This is the body of a finger-sized electric push rod, 3,000 a year; it takes 184 N of thrust either way, indoors at 0 to 50 °C, in a slot 14 × 18 mm. Back from its front face, on one axis, it holds a 10.07 mm spigot 1 mm long, an 8.47 mm sliding ring reaching 14.6 mm, a 9.47 mm bearing seat from 15.9 mm, an M10 × 0.5 ring from 21.6 to 23.4 mm, a 10.07 mm gear unit, a 10 mm motor and, at 50 mm, a plate. Seen from the front, relative to the axis: sliding key 5.5 mm wide, 6.1 mm down; board 6.4 × 0.9 mm, underside 8 mm down; M1.4 end screws ±4.5 mm, 4.6 up and 7.3 down; fifth rear screw 4.6 right, 4.2 down; 1.5 mm front dowel 4.5 left, 4.5 down; underneath, a 21.8 mm saddle from 8.6 mm, with four centred M1.6 at 16 × 9.3 mm.

The key's slot and the board's grooves run the full 50 mm, too deep and narrow for a cutter. At 150 m of profile a year an extrusion die pays, so 6061 is extruded with the keyhole in it, then sawn, bored and tapped.

The bores grow from 8.5 to 9.5, 10 and 10.1 mm towards the rear, so one set-up there keeps them in line. Only the spigot's seat, 10.1 mm and 1.2 mm deep, opens to the front: it takes a second set-up, trued to the 8.5 mm bore. Beside the motor 0.95 mm of wall remains, which makes the body 12 mm wide.

The step from 8.5 to 9.5 mm stops the bearing seat. With the slot cut out of it, about 8 mm² bears: 184 / 8 = 23 MPa. The saddle sits in a relief 0.4 mm deep, whose ends take the thrust at about 39 MPa, so its screws only clamp.

The board's groove is 6.7 × 1.2 mm with a flared rear mouth. The M1.6 threads fit between groove and side face with 0.5 and 0.55 mm to spare, the tightest walls along the saddle.

The model, in FreeCAD:

```python
"""Housing, built back along Z from its front face, on the axis of its bores; Y is up, and +X is left seen from the front.

Names that end in _AT are places from the actuator's front, which lies 14.2 mm (HOUSING_AT) ahead of this face.
"""

import FreeCAD as App
import Part
from FreeCAD import Vector

WIDTH, HEIGHT, AXIS = 12, 15.7, 9.2
TOP, BOTTOM = HEIGHT - AXIS, -AXIS
TOP_CHAMFER = 0.6
LOW_CHAMFER = 0.2
EDGE_BREAK = 0.1
LEAD_IN = 0.3
FRONT_PLATE_T = 0.4
BLOCK_L = 13.8
HOUSING_L = 50
BLOCK_AT = FRONT_PLATE_T
HOUSING_AT = BLOCK_AT + BLOCK_L
STROKE, OVERTRAVEL = 16, 0.3
RELIEF_DEPTH = 0.4
HOUSING_RELIEF_AT, HOUSING_RELIEF_L = 22.8, 21.8
MOUNT_D, MOUNT_PITCH, MOUNT_DEPTH, MOUNT_DRILL_DEPTH, MOUNT_ALONG, MOUNT_ACROSS = 1.6, 0.35, 3, 3.8, 16, 9.3
SCREW_D = 1.4
SCREW_X, SCREW_INSET, FIFTH_X, FIFTH_HEIGHT = 4.5, 1.9, 4.6, 5
CORNERS = [(-SCREW_X, TOP - SCREW_INSET), (SCREW_X, TOP - SCREW_INSET), (SCREW_X, BOTTOM + SCREW_INSET), (-SCREW_X, BOTTOM + SCREW_INSET)]
FIFTH_SCREW = (-FIFTH_X, BOTTOM + FIFTH_HEIGHT)
TAP_DRILL_D, TAP_DEPTH, TAP_DRILL_DEPTH = 1.1, 4.4, 5.2
GUIDE_BORE, SEAT_BORE, RETAINER_D, DRIVE_BORE = 8.5, 9.5, 10, 10.1
CHANNEL_W = 5.8
FLOOR_T = 1.2
FLOOR = BOTTOM + FLOOR_T
GROOVE_W, GROOVE_H, GROOVE_R, MOUTH = 6.7, 1.2, 0.2, 0.2
SPIGOT_D = DRIVE_BORE
SPIGOT_DEPTH = 1.2
DOWEL = (SCREW_X, -SCREW_X)
DOWEL_D = 1.5
DOWEL_DEPTH = 2.2
COLLAR_T = 0.5
BUSH_L = 3
CUSHION_T = 1
COLLAR_AT = BUSH_L + CUSHION_T + OVERTRAVEL + STROKE
NUT_L = 8
LOCK_THREAD_L = 1.8
NUT_AT = COLLAR_AT + COLLAR_T
BEARING_W = 2.5
SEAT_WALL = 0.7
RETAINER_L = LOCK_THREAD_L
RETAINER_RUN_OUT = 0.8
SEAT_AT = NUT_AT + NUT_L + OVERTRAVEL + CUSHION_T
BEARING_AT = SEAT_AT + SEAT_WALL
RETAINER_AT = BEARING_AT + 2 * BEARING_W
RING_AT = RETAINER_AT + RETAINER_L
THREAD_AT, DRIVE_BORE_AT = RETAINER_AT - RETAINER_RUN_OUT, RING_AT - EDGE_BREAK
OUTLINE = [
    (WIDTH / 2 - TOP_CHAMFER, TOP), (WIDTH / 2, TOP - TOP_CHAMFER), (WIDTH / 2, BOTTOM + LOW_CHAMFER), (WIDTH / 2 - LOW_CHAMFER, BOTTOM),
    (LOW_CHAMFER - WIDTH / 2, BOTTOM), (-WIDTH / 2, BOTTOM + LOW_CHAMFER), (-WIDTH / 2, TOP - TOP_CHAMFER), (TOP_CHAMFER - WIDTH / 2, TOP),
]
X, Y, Z = Vector(1, 0, 0), Vector(0, 1, 0), Vector(0, 0, 1)


def polygon_face(points):
    return Part.Face(Part.makePolygon(points + points[:1]))


def body_section():
    return polygon_face([Vector(x, y, 0) for x, y in reversed(OUTLINE)])


def half_section(*corners):
    """The section of a round piece, from corners given as (diameter, z)."""
    return polygon_face([Vector(d / 2, 0, z) for d, z in corners])


def end_edges(part, z):
    """The outer edges of the end face at z."""
    return [e for e in part.Edges if abs(e.CenterOfMass.z - z) < 1e-4]


def rounded_rectangle(width, height, radius, y, z):
    """A wire centred on (0, y) at height z."""
    dx, dy = width / 2 - radius, height / 2 - radius
    centres = [(dx, y + dy), (-dx, y + dy), (-dx, y - dy), (dx, y - dy)]
    arcs = [Part.makeCircle(radius, Vector(cx, cy, z), Z, 90 * i, 90 * (i + 1)) for i, (cx, cy) in enumerate(centres)]
    edges = []
    for arc, following in zip(arcs, arcs[1:] + arcs[:1]):
        edges += [arc, Part.makeLine(arc.Vertexes[-1].Point, following.Vertexes[0].Point)]
    return Part.Wire(edges)


def mouth(width, height, radius, z):
    """The lead-in of a channel on the floor, in the end face at z."""
    y = FLOOR + height / 2
    inner = rounded_rectangle(width, height, radius, y, z - MOUTH)
    outer = rounded_rectangle(width + 2 * MOUTH, height + 2 * MOUTH, radius + MOUTH, y, z)
    return Part.makeLoft([inner, outer], True, True)


def tapped_hole(thread_d, thread_depth, drill_d, drill_depth, at, direction):
    thread = Part.makeCylinder(thread_d / 2, thread_depth, at, direction)
    return thread.fuse(Part.makeCylinder(drill_d / 2, drill_depth, at, direction))


seat, thread, ring = (x - HOUSING_AT for x in (SEAT_AT, THREAD_AT, DRIVE_BORE_AT))
part = body_section().extrude(Z * HOUSING_L)
part = part.makeChamfer(EDGE_BREAK, end_edges(part, 0) + end_edges(part, HOUSING_L))
bores = half_section(
    (0, 0), (SPIGOT_D + 2 * LEAD_IN, 0), (SPIGOT_D, LEAD_IN), (SPIGOT_D, SPIGOT_DEPTH), (GUIDE_BORE, SPIGOT_DEPTH),
    (GUIDE_BORE, seat), (SEAT_BORE, seat), (SEAT_BORE, thread), (RETAINER_D, thread), (RETAINER_D, ring), (DRIVE_BORE, ring),
    (DRIVE_BORE, HOUSING_L - LEAD_IN), (DRIVE_BORE + 2 * LEAD_IN, HOUSING_L), (0, HOUSING_L),
)
part = part.cut(bores.revolve(Vector(0, 0, 0), Z, 360))

# slot for the sliding key, with grooves for the board
slot = Part.Face(rounded_rectangle(GROOVE_W, GROOVE_H, GROOVE_R, FLOOR + GROOVE_H / 2, 0)).extrude(Z * HOUSING_L)
slot = slot.fuse(Part.makeBox(CHANNEL_W, -FLOOR, HOUSING_L, Vector(-CHANNEL_W / 2, FLOOR, 0))).removeSplitter()
part = part.cut(slot)
part = part.cut(mouth(GROOVE_W, GROOVE_H, GROOVE_R, HOUSING_L))

relief_z = HOUSING_RELIEF_AT - HOUSING_AT
part = part.cut(Part.makeBox(WIDTH, 2 * RELIEF_DEPTH, HOUSING_RELIEF_L, Vector(-WIDTH / 2, BOTTOM - RELIEF_DEPTH, relief_z)))
relief = Vector(0, BOTTOM + RELIEF_DEPTH, relief_z + HOUSING_RELIEF_L / 2)
for along in (-MOUNT_ALONG / 2, MOUNT_ALONG / 2):
    for across in (-MOUNT_ACROSS / 2, MOUNT_ACROSS / 2):
        at = relief + X * across + Z * along
        part = part.cut(tapped_hole(MOUNT_D, MOUNT_DEPTH, MOUNT_D - MOUNT_PITCH, MOUNT_DRILL_DEPTH, at, Y))
for x, y in CORNERS:
    part = part.cut(tapped_hole(SCREW_D, TAP_DEPTH, TAP_DRILL_D, TAP_DRILL_DEPTH, Vector(x, y, 0), Z))
part = part.cut(Part.makeCylinder(DOWEL_D / 2, DOWEL_DEPTH, Vector(*DOWEL, 0), Z))
for x, y in (*CORNERS, FIFTH_SCREW):
    part = part.cut(tapped_hole(SCREW_D, TAP_DEPTH, TAP_DRILL_D, TAP_DRILL_DEPTH, Vector(x, y, HOUSING_L), -Z))

result = part.removeSplitter()
Part.show(result)
```
